- What it is: the body-side half of a hollow toy leg, between hip and knee. It takes the drive torque.
- Datum: hip axis on the joint plane; x back, y up, z toward the body.
- Drive hub: 7.0 round down to a shoulder at z = 7.7, then 6.6 round with flats 4.4 apart, narrowing 0.6° a side to its end at z = 0.
- Pelvis wall: z = 8.3 down to y = -9, then sloping away.
- A fixed 3 mm pin crosses from the pelvis into the leg at (9.6, -6). Seen from the thigh it swings 16.8° each way about the hip.
- A levelling link hangs on that pin, 3 wide and 4 thick, centred on the joint plane. It stays parallel to the line from hip to knee, at x = 7.5 to 10.9 as the leg swings, and leaves the thigh at the bottom.
- Knee post at (0, -27): 4.9 across at z = 0, 4.8 at z = 4.8; the shin's cheek is at z = 5.05. The shin below is 13.4 wide on this side.
- Outer half: pegs 2.0 x 2.5 at (-6.2, -13) and (9.2, 4.2).
- Torque with the foot held: 0.4 N m, perhaps more at the stroke's ends.
- Yearly need: 200,000.

Torque comes first. The flatted socket runs the full 7.7 mm from the flat inner face to the joint plane, in a boss 9.6 mm across. At 0.4 N m the flats then press with about 13 MPa at their edges, which ABS bears. The socket has 0.1 mm of play and tapers with the hub, so it slides on easily and seats at the shoulder.

The inner face is flat at 7.7 mm, 0.6 clear of the pelvis. Below the pelvis the shell swells to 13.2 mm to meet the shin's width.

The fixed pin needs a way through the wall. A curved slot 4 mm wide follows its path, 1° longer at each end than the swing, so the pin never touches. The link leaves through a notch in the bottom edge, 8.4 mm wide and 2.6 deep, 0.6 clear of the link's face.

The knee bore narrows toward the body just as the post does, which gives an even 0.15 mm of play through this half. Two sockets take the pegs. All of it draws in one direction from a two-plate mould.

The model, in CadQuery:

```python
"""Left thigh inner.

The shell is drawn with z toward the body, as in the brief, and mirrored at the end: the result lies below z = 0, with the body toward -z.
"""

import math
import cadquery as cq

WALL = 1.5
DRAFT, LEAST_DRAFT, SHUT_OFF = 1.0, 0.6, 3  # degrees; the last where steel shuts on steel
PEG_D, SOCKET_POST_D = 2.0, 4.3
SLIP = 0.1
RUN = 0.25
HIP_Z = 84
THIGH_L = 27
LINK_BACK, LINK_DOWN = 9.6, 6  # the levelling link lies this far behind and below the thigh
CRANK_Z, CRANK_R = 102, 5.2
HIP_SWING = math.degrees(math.asin(CRANK_R / (CRANK_Z - HIP_Z)))
THIGH = ((-26.5, -12.2, 13.4, 10.2, 12.2, 2.7, 2.7), (-21, -13.4, 15, 10.6, 13.2, 2.7, 2.7), (-17.5, -13, 15.7, 10.5, 12.6, 2.7, 2.7),
         (-12, -11.6, 16.4, 10.2, 7.9, 2.7, 3.4), (-6, -8.6, 16.9, 10, 7.7, 2.4, 4), (1, -5.2, 15.8, 9.4, 7.7, 2.2, 4), (5.5, -3.8, 12.4, 8, 7.5, 2.2, 3.6),
         (8.4, -2, 8.6, 5.8, 6, 2.4, 3), (9.7, 0.6, 5, 2.8, 3, 2.2, 2.2))
THIGH_HEM = ((-20, 15), (-20, -24.4), (-7.4, -24.4, 0.5), (-4.6, -19.6, 5), (5, -19.6, 4), (7, -21.4, 1), (20, -20), (20, 15))
TONGUE = ((-9.6, -21), (-9.6, -29, 2.5), (-3, -32.4, 5), (4, -31.4, 3.6), (4, -15.6), (-7.6, -15.6))
TONGUE_H, KNEE_POST_D, THIGH_PEGS = 4.8, 5, ((-6.2, -13), (9.2, 4.2))
LINK_T = 4
LINK_PIN_D = 3
KNEE_PLAY = 0.15
KEY_D = 6.6
KEY_FLATS = 4.4
THIGH_FACE = 7.7  # the thigh's flat inner face, from its seam


def tan(degrees):
    return math.tan(math.radians(degrees))


def rect(x0, x1, y0, y1):
    return (x0, y0), (x1, y0), (x1, y1), (x0, y1)


def outline(corners, grow=0.0, z=0.0):
    """A wire at height z through corners (x, y, radius), grown all round."""
    spots, count = [cq.Vector(c[0], c[1], z) for c in corners], len(corners)
    hand = math.copysign(1, sum(spots[k - 1].cross(spots[k]).z for k in range(count)))
    ends = []
    for k, corner in enumerate(corners):
        a, b = (spots[k] - spots[k - 1]).normalized(), (spots[(k + 1) % count] - spots[k]).normalized()
        turn = a.cross(b).z
        spot = spots[k] + (a - b) * (grow * hand / turn)
        radius = max(corner[2] + grow * math.copysign(1, turn * hand), 0.2) if len(corner) > 2 else 0
        half = math.acos(a.dot(b)) / 2
        reach = radius * math.tan(half)
        middle = spot + (b - a).normalized() * (radius * (1 / math.cos(half) - 1))
        ends.append((spot - a * reach, middle, spot + b * reach, radius))
    edges = []
    for k, (start, middle, end, radius) in enumerate(ends):
        edges.append(cq.Edge.makeLine(ends[k - 1][2], start))
        if radius:
            edges.append(cq.Edge.makeThreePointArc(start, middle, end))
    return cq.Wire.assembleEdges(edges)


def prism(corners, top, bottom=-1.0, grow=0.0, draft=DRAFT, true_at=0.0):
    """An outline drawn along Z with draft: it narrows upward, and has its sizes at the height true_at."""
    wires = [outline(corners, grow - (z - true_at) * tan(draft), z) for z in (bottom, top)]
    return cq.Workplane(obj=cq.Solid.makeLoft(wires, True))


def rod(at, d, start, end, draft):
    """A round along Z, d across at start, that narrows toward end by its draft."""
    plane = cq.Plane((at[0], at[1], start), (0.6, 0.8, 0), (0, 0, end - start))
    length = abs(end - start)
    cone = cq.Solid.makeCone(d / 2, d / 2 - length * tan(draft), length)
    return cq.Workplane(obj=cone.moved(plane.location))


def core_pin(at, d, start, end, true_at):
    """A round with the least draft, narrowing toward end, that is d across at the height true_at."""
    return rod(at, d + 2 * abs(true_at - start) * tan(LEAST_DRAFT), start, end, LEAST_DRAFT)


def eased(rows, count):
    """Rows at even steps, on curves that pass through the given ones and never overshoot them."""
    steps = [math.hypot(b[0] - a[0], max(abs(v - u) for u, v in zip(a[1:5], b[1:5]))) for a, b in zip(rows, rows[1:])]
    rates = [[(v - u) / h for u, v in zip(a, b)] for a, b, h in zip(rows, rows[1:], steps)]
    slopes = [rates[0], *([2 * p * q / (p + q) if p * q > 0 else 0 for p, q in zip(a, b)] for a, b in zip(rates, rates[1:])), rates[-1]]
    run, out = [0], []
    for step in steps:
        run.append(run[-1] + step)
    for i in range(count):
        s = i * run[-1] / (count - 1)
        k = min(sum(r <= s for r in run), len(steps)) - 1
        t, h = (s - run[k]) / steps[k], steps[k]
        out.append([(1 + 2 * t) * (1 - t) ** 2 * a + t * (1 - t) ** 2 * h * p + t * t * (3 - 2 * t) * b + t * t * (t - 1) * h * q
                    for a, b, p, q in zip(rows[k], rows[k + 1], slopes[k], slopes[k + 1])])
    return out


def inset(rows, wall):
    """The rows of the room that lies a wall inside."""
    fine, out = eased(rows, 400), []
    low, high = rows[0][0] + wall, rows[-1][0] - wall
    for row in [[low, *fine[0][1:]], *(r for r in fine[::10] if low + 0.2 < r[0] < high - 0.2), [high, *fine[-1][1:]]]:
        near = [(r, math.sqrt(max(wall ** 2 - (r[0] - row[0]) ** 2, 0))) for r in fine if abs(r[0] - row[0]) <= wall + 1e-9]
        moved = [side * min(side * r[i] - reach for r, reach in near) for i, side in ((1, -1), (2, 1), (3, 1), (4, 1))]
        out.append((row[0], *moved, *min(fine, key=lambda r: abs(r[0] - row[0]))[5:]))
    return out


def body(rows, wall=0.0):
    """The inner side of a smooth body, lofted along Y through arches that stand on the parting; fullness 2 is an ellipse, 5 nearly square."""
    count = 2 * len(rows)
    stations, sink, arches = eased(inset(rows, wall) if wall else rows, count), 0.3 + 0.1 * wall, []
    for k, (y, x0, x1, _, high, _, fullness) in enumerate(stations):
        full = (8 * 2 ** (-1 / fullness) - 4) / 3
        lean, flat, middle = full * high * tan(1.5 * DRAFT), full * (x1 - x0) / 2, (x0 + x1) / 2
        tilt = tan(0.7 * DRAFT) * (1 - 2 * k / (count - 1))  # draft on the end faces
        left, left_pull, top_left, top_right, right_pull, right = [
            cq.Vector(x, y + z * tilt, z)
            for x, z in ((x0, -sink), (x0 + lean, full * high), (middle - flat, high), (middle + flat, high), (x1 - lean, full * high), (x1, -sink))]
        arch = cq.Edge.makeSpline(
            [left, (top_left + top_right) * 0.5, right],
            tangents=[(left_pull - left) * 6, (top_right - top_left) * 3, (right - right_pull) * 6],
            parameters=[0, 0.5, 1],
            scale=False,
        )
        arches.append(cq.Wire.assembleEdges([arch, cq.Edge.makeLine(right, left)]))
    return cq.Workplane(obj=cq.Solid.makeLoft(arches))


def post(at, d, bore=0.0, foot=-3.0):
    """A boss that grows from its foot up to the wall, cored down to the wall where it has a bore."""
    boss = rod(at, d, foot, 30, -LEAST_DRAFT)
    return boss.cut(core_pin(at, bore, foot - 1, 31, max(foot, 0))) if bore else boss


def hub_key(start, end, grow=0.0):
    """The flatted end of the leg lever's hub, which narrows from start to end"""
    way, half = math.copysign(1, end - start), (KEY_FLATS + grow) / 2
    flats = prism(rect(-half, half, -5, 5), 20, -20, draft=way * LEAST_DRAFT, true_at=start)
    return rod((0, 0), KEY_D + grow, start, end, LEAST_DRAFT).intersect(flats)


def polar(radius, degrees):
    return radius * math.cos(math.radians(degrees)), radius * math.sin(math.radians(degrees))


knee, slant = (0, -THIGH_L), -math.degrees(math.atan2(LINK_DOWN, LINK_BACK))
reach = math.hypot(LINK_BACK, LINK_DOWN)
knee_bore = KNEE_POST_D + KNEE_PLAY - 4 * TONGUE_H * tan(LEAST_DRAFT)  # the knee post narrows inward

skin = (
    body(THIGH)
    .intersect(prism(THIGH_HEM, 16))
    .union(prism(TONGUE, TONGUE_H, -1.5))
    .cut(hub_key(THIGH_FACE + 0.5, -2, SLIP))
)

core = (
    body(THIGH, WALL)
    .intersect(prism(THIGH_HEM, 16, grow=-WALL))
    .union(prism(TONGUE, TONGUE_H - WALL, -2, -1.2))
    .cut(post(knee, KNEE_POST_D + RUN + 2.4))
    .union(core_pin(knee, knee_bore, -2, TONGUE_H + 0.4, TONGUE_H))
    .union(prism(rect(4.8, 13.2, -24, -16), LINK_T / 2 + 0.6, -2.5, draft=SHUT_OFF))  # the link's way out
    .cut(post((0, 0), KEY_D + 3))
)
for at in THIGH_PEGS:
    core = core.cut(post(at, SOCKET_POST_D, PEG_D + RUN))

# the link's pin passes here
first, last = slant - HIP_SWING - 1, slant + HIP_SWING + 1
near, far = reach - (LINK_PIN_D + 1) / 2, reach + (LINK_PIN_D + 1) / 2
pin_way = (
    cq.Workplane("XY", origin=(0, 0, 3))
    .moveTo(*polar(near, first))
    .threePointArc(polar(near, slant), polar(near, last))
    .tangentArcPoint(polar(far, last), relative=False)
    .threePointArc(polar(far, slant), polar(far, first))
    .tangentArcPoint(polar(near, first), relative=False)
    .close()
    .extrude(THIGH_FACE - 2)
)
core = core.union(pin_way)

below = cq.Workplane("XY", origin=(0, 0, -50)).box(400, 400, 50, centered=(True, True, False))
result = skin.cut(core).cut(below).mirror("XY")
```
